This is the body of a suction pool cleaner, and everything else hangs on it. From a datum on the floor under the foot's centre, the foot's top face lies at z = 33 mm, with a 3 mm lip round an 88 mm opening. A rigid tube cartridge leans 45 degrees to the rear from z = 27 mm. Along that axis the cartridge needs a 39 mm socket from 9 to 31 mm, a passage for a lug 12 mm wide that reaches 21.3 mm from the axis, a seat at 177 mm for ears 60.2 mm across, and above it a 60 x 5 mm buttress thread of three turns for a hand nut. The cartridge goes in turned by 50 degrees; turning it back locks the lug under the socket's lower end and brings the ears against stops at the seat. The body also holds an 89 x 60 x 22 mm foam float high up, and two trim inserts round x = 160, z = 73 mm. The float has a ledge 8 mm thick at each end, which stands out 4 mm, and a groove 3 mm wide and 3.5 mm deep along the middle of its top. A hand may press down with 100 N at x = 204, z = 155 mm, and the cartridge jolts with 60 N along its axis. It lives in chlorinated water and sun; 40,000 are needed a year.

The hand load sets the layout. A 56 mm tail band alone, 3.4 mm thick on average and loaded 148 mm behind its step, would see 14,800 / 108 = 137 MPa, and ASA yields at about 40. So the band closes into a loop, with a socket and a collar that let the rigid cartridge brace it.

ASA stands sun and pool water. The piece is injection moulded with its tube axis upright in the tool. The halves part on the middle plane, so the band is thickest there and thins toward both edges. One core forms the bores from above, another the neck from below.

A full internal thread would need an unscrewing core. Instead the collar has two flats with three teeth in each, between slots that open sideways with the halves.

The foot is pushed over a neck with a 91 mm barb, 1.5 mm a side beyond its lip. Two barbed ribs hold the float, and a bead 1.1 mm high in the rear opening holds the inserts.

The model, in build123d:

```python
"""Frame."""

import functools
import math
from build123d import *

TUBE_ANGLE, TUBE_START_Z = 45, 27
CORE_DRAFT = 0.5
SIDE_DRAFT = 0.8
HUB_TOP_Z = 33
FOOT_LIP_H = 3
BAND_T, BAND_CORNER_R = 3.8, 1.2
FLANGE_R, FRONT_TAB_X, REAR_TAB_X, TAB_W, TAB_CORNER_R = 52, -58, 65, 58, 5
NOSE_X, NOSE_Z, NOSE_STEP_X, NOSE_FLAT_Z, NOSE_BEND_ANGLE = -51.5, 42.5, -43, 53, 152
COVER_STATION, COVER_OFFSET, COVER_R = 77, -135, 217  # centre and radius of the cover's arc
COVER_HALF_WIDTHS = [(-12, 24.5), (2, 26.5), (25, 35.5), (60, 51), (100, 62), (120, 64), (140, 62), (165, 55), (186, 46.5), (198, 43), (212, 42)]  # by station
BRIDGE_STATION, BRIDGE_FOOT_OFFSET = 208, -44
BRIDGE_HALF_WIDTHS = [(30, 42), (-100, 20)]  # by offset
HORN, HORN_R, BACK_X, BACK_Z = (212.5, 164), 9, 213.5, 145
TAIL_STEP_X, TAIL_Z, TAIL_HALF_W, TAPER_X, BACK_HALF_W = 55, 39.6, 28, 112, 23
LOOP_AT, LOOP_TILT, LOOP_SPAN = (160, 73), 35, 35  # the oval loop in the rear band
LOOP_R, LOOP_RISE, LOOP_DROP = 88, 15, 14.5
LOOP_BEAD_H, LOOP_BEAD_W = 1.1, 3
SOCKET_R, SOCKET_STATION = 22, 31
SOCKET_BORE_R = 19.6
LEDGE_STATION, LEDGE_R = 9, 20.3  # the socket's lower end, under which the housing's lug locks
BOSS_STATION, BOSS_R, LUG_WALL = 20, 26.3, 2.3  # the socket swells into the flange's underside, and behind the lug's groove
NECK_R, NECK_WALL, NECK_BARB_R, NECK_BARB_H = 44, 2.4, 45.5, 2.6  # carries the foot
NECK_LEAN = 5.5  # the neck's front leans with the tube, so that its core can leave
COLLAR_R, COLLAR_STATION, COLLAR_BLEND = 33.2, 174, 1.5
SEAT_STATION, SEAT_BORE_R = 177, 27.2
THREAD_D = 60
THREAD_PITCH = 5
THREAD_DEPTH = 2.1
THREAD_PLAY = 0.3
NUT_TURNS = 3
LOAD_FLANK = 10
THREAD_STATION = 188
THREAD_START = -90
FLAT_R, THREAD_SLOT_H, THREAD_SLOT_L = 28.05, 2.3, 40
FLOAT_ANGLE = 6
FLOAT_SPAN = 24
FLOAT_T = 22
FLOAT_LEDGE_T = 8
CLIP_T, CLIP_BARB, CLIP_LEAD, CLIP_W, KEEL_W, KEEL_H = 2.2, 2, 5.5, 40, 2.2, 3  # one end of the float is hooked in, and the foam gives as the other goes over its barb
MOUTH_LUG_R = 21.3
MOUTH_LUG_W = 12
NUT_BASE_R = 31
NUT_TURN = 6
RUN_PLAY = 0.3
FLANGE_TOP_Z = HUB_TOP_Z + BAND_T
NECK_LOW_Z = HUB_TOP_Z - FOOT_LIP_H - NECK_BARB_H - 0.2
COLLAR_BORE_R, THREAD_ROOT_R = THREAD_D / 2 + THREAD_PLAY, THREAD_D / 2 - THREAD_DEPTH
COVER_IN_R = COVER_R - BAND_T
FLOAT_HALF_L = COVER_IN_R * math.sin(math.radians(FLOAT_SPAN / 2))
FLOAT_SAG = COVER_IN_R * (1 - math.cos(math.radians(FLOAT_SPAN / 2)))
LOOP_TOP_Y = LOOP_RISE - LOOP_R
LOOP_LOW_Y = LOOP_R - LOOP_DROP


def slope(degrees):
    return math.tan(math.radians(degrees))


def polar(radius, degrees, centre=(0, 0)):
    return centre[0] + radius * math.cos(math.radians(degrees)), centre[1] + radius * math.sin(math.radians(degrees))


def side(station, offset):
    """x and z of a point beside the tube."""
    return polar(offset, TUBE_ANGLE + 90, polar(station, TUBE_ANGLE, (0, TUBE_START_Z)))


def upright(point):
    """An x, z pair as a point of the middle plane."""
    return [point[0], 0, point[1]]


def on_tube(station, turn=0):
    """The place of a piece whose z runs up the tube; its x points away from the cover."""
    return Location((0, 0, TUBE_START_Z), (0, 90 - TUBE_ANGLE, 0)) * Location((0, 0, station), (0, 0, turn))


COVER_CENTRE, FLOAT_WAY = side(COVER_STATION, COVER_OFFSET), TUBE_ANGLE + 90 - FLOAT_ANGLE
LOOP = Plane(upright(LOOP_AT), x_dir=upright(polar(1, LOOP_TILT)), z_dir=(0, -1, 0))
FLOAT = Plane(upright(polar(COVER_IN_R, FLOAT_WAY, COVER_CENTRE)), x_dir=upright(polar(1, FLOAT_WAY - 90)), z_dir=(0, -1, 0))


def half_section(points, origin=0):
    """The face of (radius, station) points, for a revolve about z; a third number rounds that corner. origin is the station of z = 0."""
    face = Face(Wire.make_polygon([(p[0], 0, p[1] - origin) for p in points]))
    for r, station, radius in (p for p in points if len(p) == 3):
        face = face.fillet_2d(radius, [face.vertices().sort_by_distance((r, 0, station - origin))[0]])
    return face


def turned(points, origin=0):
    return Solid.revolve(half_section(points, origin), 360, Axis.Z)


def drafted(profile, reach, angle=SIDE_DRAFT):
    """A profile drawn out to both sides of its plane, thinning away from it."""
    face = profile.faces()[0]
    plane = Plane(face)
    half = Solid.extrude(face, plane.z_dir * reach)
    half = half.draft([f for f in half.faces() if abs(f.normal_at().dot(plane.z_dir)) < 0.5], plane, angle)
    return half.fuse(half.mirror(plane)).clean()


def oval(grow=0, tip=1.2):
    """The opening of the rear loop, in the loop's own plane."""
    with BuildSketch(mode=Mode.PRIVATE) as opening:
        with Locations((0, LOOP_TOP_Y)):
            Circle(LOOP_R + grow)
        with Locations((0, LOOP_LOW_Y)):
            Circle(LOOP_R + grow, mode=Mode.INTERSECT)
        fillet(opening.vertices(), tip)
    return opening.sketch


def back_half_width(x):
    return TAIL_HALF_W - (TAIL_HALF_W - BACK_HALF_W) * (x - TAPER_X) / (BACK_X - TAPER_X)


def frame_profile():
    """The band as it lies on the middle plane: cover, nose, base, tail, back, horn and bridge."""
    crown = side(BRIDGE_STATION, COVER_OFFSET + math.sqrt(COVER_R ** 2 - (BRIDGE_STATION - COVER_STATION) ** 2))
    bend, valley = polar(COVER_R, NOSE_BEND_ANGLE, COVER_CENTRE), side(BRIDGE_STATION, BRIDGE_FOOT_OFFSET)
    belly = [polar(LOOP_R + BAND_T, LOOP_TILT - 90 + a, polar(LOOP_LOW_Y, LOOP_TILT + 90, LOOP_AT)) for a in (-LOOP_SPAN, 0, LOOP_SPAN)]
    with BuildSketch(mode=Mode.PRIVATE) as outline:
        with BuildLine():
            cover = RadiusArc(crown, bend, -COVER_R)
            TangentArc(bend, (NOSE_X, NOSE_FLAT_Z), tangent=cover % 1)
            Polyline((NOSE_X, NOSE_FLAT_Z), (NOSE_X, NOSE_Z), (NOSE_STEP_X, NOSE_Z), (NOSE_STEP_X, HUB_TOP_Z), (TAIL_STEP_X, HUB_TOP_Z), (TAIL_STEP_X, TAIL_Z), belly[0])
            back = ThreePointArc(*belly)
            TangentArc(belly[2], (BACK_X, BACK_Z), tangent=back % 1)
            Polyline((BACK_X, BACK_Z), HORN, valley, crown)
        make_face()
        fillet(outline.vertices().sort_by_distance(HORN)[0], HORN_R)
        fillet(outline.vertices().sort_by_distance((NOSE_X, NOSE_Z))[0], BAND_T + BAND_CORNER_R)
    inside = offset(outline.sketch, -BAND_T, kind=Kind.INTERSECTION, mode=Mode.PRIVATE)
    with BuildSketch(mode=Mode.PRIVATE) as band:
        add(outline.sketch)
        add(inside, mode=Mode.SUBTRACT)
        for corner in (crown, valley, (TAIL_STEP_X, TAIL_Z), (NOSE_STEP_X, NOSE_Z)):
            outer, inner = band.vertices().sort_by_distance(corner)[0], band.face().inner_wires()[0].vertices().sort_by_distance(corner)[0]
            fillet(outer, 3 if corner == crown else BAND_CORNER_R)
            fillet(band.vertices().sort_by_distance(inner)[0], BAND_CORNER_R if corner == crown else 2 * BAND_CORNER_R)
        # The arch that closes the rear loop
        with Locations(Location(LOOP_AT, LOOP_TILT)):
            add(oval(BAND_T - 0.4))
            add(oval(), mode=Mode.SUBTRACT)
        bay = max(band.face().inner_wires(), key=lambda wire: wire.length)
        fillet(bay.vertices().sort_by_distance(LOOP_AT)[:2], 2 * BAND_CORNER_R)
    return band.sketch


def frame_widths():
    """The room between the band's two edges, all the way round."""
    tube = Plane(on_tube(0))
    with BuildPart(mode=Mode.PRIVATE) as room:
        # Cover: a teardrop
        with BuildSketch(Plane(tube.origin, x_dir=tube.z_dir, z_dir=-tube.x_dir).offset(BRIDGE_HALF_WIDTHS[0][0])):
            with BuildLine():
                edge = Spline(COVER_HALF_WIDTHS, tangents=((1, 0), (1, -0.04)))
                Polyline(edge @ 0, (NOSE_X, COVER_HALF_WIDTHS[0][1]), (NOSE_X, 0))
                Line(edge @ 1, (COVER_HALF_WIDTHS[-1][0], 0))
                mirror(about=Plane.XZ)
            make_face()
        extrude(amount=70)
        # Bridge and horn: a wedge
        with BuildSketch(tube.offset(COLLAR_STATION - 6)):
            Polygon(*[(-r, -w) for r, w in BRIDGE_HALF_WIDTHS], *[(-r, w) for r, w in reversed(BRIDGE_HALF_WIDTHS)], align=None)
        extrude(amount=90)
        # Tail and back: straight, then narrowing
        with BuildSketch():
            edge = [(-30, TAIL_HALF_W), (TAPER_X, TAIL_HALF_W), (BACK_X + 5, back_half_width(BACK_X + 5))]
            Polygon(*[(x, -y) for x, y in edge], *reversed(edge), align=None)
        extrude(amount=BACK_Z - 20)
    return room.part


def under_cover(near, far, half_length):
    """A strip that follows the cover's underside between two depths, in the float's own plane."""
    with BuildSketch(mode=Mode.PRIVATE) as strip:
        with Locations((0, -COVER_IN_R)):
            Circle(COVER_IN_R - near)
            Circle(COVER_IN_R - far, mode=Mode.SUBTRACT)
        Rectangle(2 * half_length, 4 * FLOAT_T, mode=Mode.INTERSECT)
    return strip.sketch


def float_clip(way):
    """One of the two barbed ribs under the cover, in the float's own plane."""
    x, catch = FLOAT_HALF_L + 0.1, -FLOAT_SAG - FLOAT_LEDGE_T - 0.1
    points = [(x, 1 - FLOAT_SAG), (x, catch), (x - CLIP_BARB, catch - 0.1), (x - CLIP_BARB, catch - 0.7), (x + 0.8, catch - CLIP_LEAD), (x + CLIP_T, catch - CLIP_LEAD), (x + CLIP_T + 0.4, 0.6 - FLOAT_SAG)]
    return Face(Wire.make_polygon([(way * u, v) for u, v in points[::-way]]))


def neck_room(grow=0):
    """The inside of the frame's neck."""
    height = HUB_TOP_Z + 1.2 - NECK_LOW_Z
    front, back = NECK_R - 1.4 + grow, NECK_R - NECK_WALL + grow
    with BuildPart(mode=Mode.PRIVATE) as room:
        for z, lean, narrow in ((NECK_LOW_Z - 0.1, 0, 0), (NECK_LOW_Z + height, height * slope(91.7 - TUBE_ANGLE), 1.8)):
            with BuildSketch(Plane.XY.offset(z)):
                with Locations(((back - front + lean) / 2, 0)):
                    Ellipse((front + back) / 2 + 0.01 - narrow, (front + back - lean) / 2, rotation=90)
        loft()
    return room.part


def thread_level(angle):
    """The station of the nut's load flank at its crest, so many degrees round the tube."""
    return THREAD_STATION + THREAD_PITCH * (angle - NUT_TURN - THREAD_START) / 360


def tube_room():
    """The stepped bore through the frame's socket and collar, with the groove for the housing's lug, less the collar's two flats."""
    low, rise = -35, slope(CORE_DRAFT)
    ledge = [(LEDGE_R + (LEDGE_STATION - low) * rise, low), (LEDGE_R, LEDGE_STATION), (socket_bore(LEDGE_STATION), LEDGE_STATION)]
    socket = [(SOCKET_BORE_R, SOCKET_STATION - 0.5), (SOCKET_BORE_R + 0.5, SOCKET_STATION), (SOCKET_R + 0.3, SOCKET_STATION), (SOCKET_R + 1.6, COLLAR_STATION - 1)]
    mouth = COLLAR_BORE_R + (BRIDGE_STATION - SEAT_STATION) * rise
    collar = [(SEAT_BORE_R - 0.05, COLLAR_STATION - 1), (SEAT_BORE_R, SEAT_STATION - 0.4), (SEAT_BORE_R + 0.4, SEAT_STATION), (COLLAR_BORE_R, SEAT_STATION, 0.2),
              (mouth, BRIDGE_STATION - 1.2), (NUT_BASE_R + RUN_PLAY, BRIDGE_STATION - 0.7), (NUT_BASE_R + RUN_PLAY + 0.1, BRIDGE_STATION + 5)]
    with BuildPart(mode=Mode.PRIVATE) as room:
        revolve(half_section([(0, low), *ledge, *socket, *collar, (0, BRIDGE_STATION + 5)]), Axis.Z)
        with BuildSketch(Plane.XY.offset(LEDGE_STATION)):
            Circle(MOUTH_LUG_R + RUN_PLAY)
            Rectangle(2 * SOCKET_R, MOUTH_LUG_W + 2 * RUN_PLAY, align=(Align.MIN, Align.CENTER), mode=Mode.INTERSECT)
        extrude(amount=SOCKET_STATION - LEDGE_STATION + 1, taper=-CORE_DRAFT)
        for angle in (0, 180):
            top = thread_level(angle + 360 * NUT_TURNS) - THREAD_SLOT_H - 0.2
            flat = FLAT_R + (top - SEAT_STATION) * rise
            with BuildSketch(Plane.XZ.rotated((0, 0, angle))):
                Polygon((FLAT_R, SEAT_STATION), (COLLAR_R, SEAT_STATION), (COLLAR_R, top), (flat + 0.5, top), (flat, top - 0.5), align=None)
            extrude(amount=COLLAR_R, both=True, mode=Mode.SUBTRACT)
    return on_tube(0) * room.part


def socket_bore(station):
    return SOCKET_BORE_R - (SOCKET_STATION - station) * slope(CORE_DRAFT)


def thread_slot():
    """One slot across the flat on +x. Its roof follows the nut's load flank up the helix, and it widens toward both ends."""
    helix, relief = THREAD_PITCH / (math.pi * (THREAD_D - THREAD_DEPTH)), slope(CORE_DRAFT)
    with BuildPart(mode=Mode.PRIVATE) as slot:
        for y in (-THREAD_SLOT_L / 2, 0, THREAD_SLOT_L / 2):
            roof, floor = max(y * helix, -y * relief) + 0.02, min(y * helix, -y * relief) - THREAD_SLOT_H
            flank = [(r, roof + (THREAD_D / 2 - r) * slope(LOAD_FLANK)) for r in (COLLAR_BORE_R + abs(y) * relief, THREAD_ROOT_R - abs(y) * relief)]
            with BuildSketch(Plane.XZ.offset(-y)):
                Polygon(*flank, *[(r, floor) for r, _ in reversed(flank)], align=None)
        loft(ruled=True)
    return slot.part


@functools.cache
def make_frame():
    reach = max(w for _, w in COVER_HALF_WIDTHS) + 2
    with BuildPart() as flange:
        with BuildSketch():
            Circle(FLANGE_R)
            with Locations((FRONT_TAB_X - 0.1, 0)):
                RectangleRounded(REAR_TAB_X - FRONT_TAB_X + 0.2, TAB_W, TAB_CORNER_R, align=(Align.MIN, Align.CENTER))
        extrude(amount=2 * HUB_TOP_Z)
        add(drafted(half_section([(FRONT_TAB_X, HUB_TOP_Z), (REAR_TAB_X, HUB_TOP_Z), (REAR_TAB_X, FLANGE_TOP_Z), (FRONT_TAB_X, FLANGE_TOP_Z)]), reach), mode=Mode.INTERSECT)
    with BuildPart() as socket:
        add(on_tube(0) * turned([(0, -30), (SOCKET_R + 0.5, -30), (SOCKET_R, SOCKET_STATION), (0, SOCKET_STATION)]))
        split(bisect_by=Plane.XY.offset(HUB_TOP_Z + 1))
    with BuildPart() as boss:  # the socket goes on under the flange
        with Locations(on_tube(0)):
            add(turned([(0, LEDGE_STATION), (SOCKET_R - 0.1, LEDGE_STATION), (SOCKET_R + 0.1, BOSS_STATION), (BOSS_R, SOCKET_STATION + 3), (0, SOCKET_STATION + 3)]))
        with BuildSketch(Plane(on_tube(LEDGE_STATION))):
            Circle(MOUTH_LUG_R + RUN_PLAY + LUG_WALL)
            Rectangle(2 * BOSS_R, MOUTH_LUG_W + 2 * (RUN_PLAY + LUG_WALL), align=(Align.MIN, Align.CENTER), mode=Mode.INTERSECT)
        extrude(amount=SOCKET_STATION - LEDGE_STATION, taper=-SIDE_DRAFT)
        split(bisect_by=Plane.XY.offset(HUB_TOP_Z + 1.5), keep=Keep.BOTTOM)
    with BuildPart() as neck:  # the foot is pushed over its barb
        barb = NECK_LOW_Z + NECK_BARB_H
        revolve(half_section([(0, NECK_LOW_Z), (NECK_R + 0.3, NECK_LOW_Z), (NECK_BARB_R, barb - 0.9), (NECK_BARB_R, barb - 0.1), (NECK_R - 1.5, barb + 0.1), (0, barb + 0.1)]), Axis.Z)
        for z, lean in ((barb - 0.4, 0), (HUB_TOP_Z + 1, NECK_LEAN)):
            with BuildSketch(Plane.XY.offset(z)):
                with Locations((lean / 2, 0)):
                    Ellipse(NECK_R - lean / 6, NECK_R - 0.05 - lean / 2, rotation=90)
        loft()
        add(neck_room(), mode=Mode.SUBTRACT)
    with BuildPart() as frame:
        add(drafted(Plane.XZ * frame_profile(), reach))
        add(frame_widths(), mode=Mode.INTERSECT)
        add(flange.part)
        add(socket.part)
        add(boss.part)
        # Collar, the bore through it and the socket, and the slots of its thread
        under, blend_r = BRIDGE_STATION - BAND_T, COLLAR_R + COLLAR_BLEND
        add(on_tube(0) * turned([(0, COLLAR_STATION - 1.5), (COLLAR_R, COLLAR_STATION + 0.2, 0.6), (COLLAR_R, under - COLLAR_BLEND + 0.6), (blend_r, under + 0.6), (0, under + 0.6)]))
        add(tube_room(), mode=Mode.SUBTRACT)
        with Locations([on_tube(thread_level(180 * k), 180 * k) for k in range(2 * NUT_TURNS)]):
            add(thread_slot(), mode=Mode.SUBTRACT)
        add(neck.part)
        # Bead in the rear loop, for the inserts' latches
        extrude(LOOP * (oval(1) - oval(-LOOP_BEAD_H)), amount=LOOP_BEAD_W / 2, both=True)
        # Clips and keel for the float
        add([drafted(FLOAT * float_clip(way), CLIP_W / 2, CORE_DRAFT) for way in (1, -1)])
        extrude(FLOAT * under_cover(-1, KEEL_H, FLOAT_HALF_L + 1), amount=KEEL_W / 2, both=True)
    return frame.part


result = make_frame()
```
